Wanted: the sliding link between a centre contact and a fixed metal face, carrying 0.2 A of signal up to 4 GHz. It takes up tolerances and thermal growth.

Distances run from the fixed face, where your part touches, into the contact. An insulator's floor lies from 0.2 to 0.8 mm and has a 1.8 mm hole. Your part passes through it but must be kept from falling out before the fixed face is there. Allow 0.5 mm of movement toward the face before that stop acts. The contact's well is 2.2 mm in diameter, opens at 0.9 mm and ends at 7.0 mm.

Behind your part sits a coil spring, 2.0 mm outside, of 0.25 mm wire. It gives the wanted 1.9 N when it is 2.7 mm long. Current should pass through the well's wall and not through the spring. Two per device, 40,000 a year.

The spring takes 2.7 of the 7.0 mm, so the plunger is 4.3 mm long. A 1.6 mm stem passes the 1.8 mm hole, and a 2.14 mm body behind it cannot. With the stem 1.3 mm long, the shoulder works 0.5 mm behind the floor, which is the travel asked for.

The body has 0.06 mm of play in the well. Left to itself it could float there and touch at random. So its tail is cut at 15 degrees, leaving a flat land only 0.3 mm wide at one side. The spring bears on that high side, tips the plunger and keeps it against the wall, which gives the current a short path past the spring.

Brass, turned from rod with the tail milled, then gold plated because both contacts slide or press lightly. A 0.3 mm chamfer on the stem's tip leads it through the insulator's hole.

The part in CadQuery (millimetres):

```python
"""Plunger."""

import cadquery as cq

EDGE = 0.3
SLIP = 0.06
WELL_D = 2.2
PLUNGER_D, PLUNGER_L = WELL_D - SLIP, 4.3
STEM_D, STEM_L = 1.6, 1.3  # passes the insulator's floor and butts on the fixed face, with 0.5 of stroke to spare
TAIL_ANGLE, TAIL_LAND = 15, 0.3  # the spring bears off centre and cocks the plunger against the well's wall
PLUNGER = [(STEM_D - 2 * EDGE, 0), (STEM_D, EDGE), (STEM_D, STEM_L), (PLUNGER_D, STEM_L), (PLUNGER_D, PLUNGER_L)]


def half_section(profile):
    """The area between a profile and the axis."""
    points = [(0, profile[0][1]), *[(d / 2, z) for d, z in profile], (0, profile[-1][1])]
    return cq.Workplane("XZ").polyline(points).close()


tail = (
    cq.Workplane("XY", origin=(TAIL_LAND - PLUNGER_D / 2, 0, PLUNGER_L))
    .transformed(rotate=(0, TAIL_ANGLE, 0))
    .rect(3 * PLUNGER_D, 3 * PLUNGER_D)
    .extrude(PLUNGER_L)
)
plunger = half_section(PLUNGER).revolve(360, (0, 0, 0), (0, 1, 0)).cut(tail)

result = plunger
```
